Two lamps light the pipe above a crawler's camera. Their glass windows lie in a lamp block and need a front that holds them in.

Coordinates (y, z) are from the camera carrier's midplane and pivot.

- Windows: 30 mm across, 3 thick, at (±33, −5), flush with the block's front when their 1.5 mm O-rings are squeezed by 0.35.
- Inside pressure of 0.5 bar puts 35 N on each window.
- M2.5 threads in the block, 6.7 deep: (±57, −4.5), (±19, 18.5), (±34, −26), (0, −17).
- The edge follows the block. Right half, with arcs through the starred points: (0, 24.5)*, (32, 20), (47, 13)*, (56.5, 1), (62, −4.5)*, (56.5, −10), (50, −21)*, (38, −29.5), (34, −30.5)*, (30, −29), (0, −22)*; corners rounded 6.5.
- The beam should stay wide.
- Sewage, and knocks from the front.
- 200 a year.

Outline, windows and screws are given; thickness and openings are left to choose. I mill it from 6061 plate.

Each opening is 26 mm, which leaves a 2 mm ledge all round the glass. It runs straight for 1.5 mm, then flares at 45° to 33 mm at the front, so the plate cuts little from the edge of the beam.

The plate is 5 mm thick. An M2.5 head is 2.5 mm high; sunk 2.8 mm it lies below the surface, where nothing can catch it, and 2.2 mm of metal stays under it. The seven screws stand round both windows, so the plate comes down flat on the block and the O-rings get their set squeeze. A 1 mm chamfer takes the sharp front edge off.

CAD program (build123d, mm):

```python
"""Pod face."""

import math
from build123d import *

POD_FRONT, POD_FACE_T, LAMP_Y, LAMP_Z = -80, 5, 33, -5
POD_SCREWS = [(s * y, z) for y, z in ((57, -4.5), (19, 18.5), (34, -26)) for s in (-1, 1)] + [(0, -17)]
CLEARANCE = {1.6: 1.8, 2: 2.4, 2.5: 2.9, 3: 3.4, 4: 4.5, 5: 5.5, 6: 6.6}
HEAD = {1.6: 3, 2: 3.8, 2.5: 4.5, 3: 5.5, 4: 7, 5: 8.5, 6: 10}
X, Y, Z = Vector(1, 0, 0), Vector(0, 1, 0), Vector(0, 0, 1)
SIDES = (-1, 1)
CUT = Mode.SUBTRACT


def outline(points):
    """A face through (u, v) corners. (u, v, r) rounds that corner; (u, v, "arc") is a point on an arc between its neighbours."""
    spots, path = [Vector(p[0], p[1]) for p in points], []
    for k, point in enumerate(points):
        here = spots[k]
        if len(point) == 2 or point[2] == "arc":
            path.append((here, len(point) == 3))
            continue
        a, b = (spots[k - 1] - here).normalized(), (spots[(k + 1) % len(spots)] - here).normalized()
        half = math.radians(a.get_angle(b)) / 2
        leg, middle = point[2] / math.tan(half), point[2] / math.sin(half) - point[2]
        path += [(here + a * leg, False), (here + (a + b).normalized() * middle, True), (here + b * leg, False)]
    edges = []
    for k, (here, on_arc) in enumerate(path):
        after, after_on_arc = path[(k + 1) % len(path)]
        if on_arc:
            edges.append(Edge.make_three_point_arc(path[k - 1][0], here, after))
        elif not after_on_arc and (after - here).length > 1e-6:
            edges.append(Edge.make_line(here, after))
    return Face(Wire(edges))


def plane_at(axis, level):
    """Sketch planes: (y, z) across x, (x, z) across y, (x, y) across z."""
    return {"x": Plane.YZ.offset(level), "y": Plane.XZ.offset(-level), "z": Plane.XY.offset(level)}[axis]


def spots(axis, level, points):
    return [plane_at(axis, level).from_local_coords(Vector(*p)) for p in points]


def slab(sketch, axis, start, end, mode=Mode.ADD):
    """Extrudes a sketch, or several, along an axis from start to end."""
    faces = [plane_at(axis, start) * f for f in (sketch if isinstance(sketch, list) else [sketch])]
    extrude(faces, abs(end - start), dir={"x": X, "y": Y, "z": Z}[axis] * math.copysign(1, end - start), mode=mode)


def bored(places, way, profile, mode=CUT):
    """A round feature of (radius, depth) corners at each place, going in along way."""
    tool = Solid.revolve(Plane.XZ * outline([(0, profile[0][1]), *profile, (0, profile[-1][1])]), 360, Axis.Z)
    add([Plane(p, z_dir=way) * tool for p in places], mode=mode)


def counterbored(places, way, m, seat, depth):
    head, shank = math.ceil(2 * HEAD[m] + 1) / 4, CLEARANCE[m] / 2
    bored(places, way, [(head, 0), (head, seat), (shank, seat), (shank, depth)])


def pod_outline():
    """A kidney that follows the lamp block's edge, with an ear for the screw at each end."""
    half = [(32, 20), (47, 13, "arc"), (56.5, 1), (62, -4.5, "arc"), (56.5, -10), (50, -21, "arc"), (38, -29.5), (34, -30.5, "arc"), (30, -29)]
    face = outline([*half, (0, -22, "arc"), *[(-p[0], *p[1:]) for p in half[::-1]], (0, 24.5, "arc")])
    return face.fillet_2d(6.5, face.vertices())


front = POD_FRONT - POD_FACE_T
with BuildPart() as part:
    slab(pod_outline(), "x", front, POD_FRONT)
    chamfer(part.edges().group_by(Axis.X)[0], 1)
    bored([(front, s * LAMP_Y, LAMP_Z) for s in SIDES], X, [(16.5, 0), (13, 3.5), (13, POD_FACE_T)])
    counterbored(spots("x", front, POD_SCREWS), X, 2.5, 2.8, POD_FACE_T)

result = part.part
```
